In each of a headrest's two hinges, an aluminium tongue of 15 mm end radius lies beside an aluminium link of 16 mm radius. An M8 clamp screw goes through both. Toothed plates on the tongue's other side hold the headrest in place. On this side the faces only need something between them, so that they don't gall when the hinge is loosened and swung 20 degrees either way, and squeezed again. A 4 mm slotted spring pin (ISO 8752) stands 9 mm out of the tongue, 10.5 mm from the screw's centre, and runs in a slot in the link. Design that separator. It must stay with the tongue, and disinfectant will creep in. We need 300 a year.

Bare aluminium on aluminium under clamping pressure picks up and tears. A disc of cotton phenolic laminate keeps the faces apart, doesn't flatten under the screw as a soft plastic would, and needs no grease next to a patient's head.

It is 1 mm thick and 30 mm across, the same as the tongue's end, so no edge sticks out to catch hair or cloth. The centre hole is 8.2 mm for the M8 screw. A second hole, 4.8 mm at 10.5 mm from the centre, slips over the pin that is there anyway. A hole of 4.2 mm, cut for the pin's nominal size, wouldn't go on: the end that stands free opens to between 4.4 and 4.6 mm, up to 0.4 mm more than that. The pin keys the disc to the tongue. At its foot, where the tongue holds it to 4 mm, the hole leaves 0.8 mm of play, so the disc can turn some 4 degrees with the link. That does no harm, as the laminate still parts the faces, and all further sliding happens on the link's side. The link's slot is 4.2 mm wide, too narrow for the same pin, so the link's designer is asked to widen it to 4.8 mm. The pin is to be of stainless spring steel, as disinfectant gets to it. With only an outline and two holes in thin sheet, it is laser-cut, and only the scorched edge needs wiping.

The part in build123d (millimetres):

```python
"""Friction washer. Lines a tongue, and is keyed to it by the stop pin."""

from build123d import *

HINGE_HOLE = 8.2
TONGUE_R = 15
STOP_PIN_FREE = 4.6  # the most that the free end of a 4 mm spring pin opens to
STOP_PIN_R = 10.5
FRICTION_T = 1


def through(d, *points):
    with Locations(*points):
        Hole(d / 2)


def peg(d, height):
    Cylinder(d / 2, height, align=(Align.CENTER, Align.CENTER, Align.MIN))


with BuildPart() as washer:
    peg(2 * TONGUE_R, FRICTION_T)
    through(HINGE_HOLE, (0, 0))
    through(STOP_PIN_FREE + 0.2, (STOP_PIN_R, 0))

result = washer.part
```
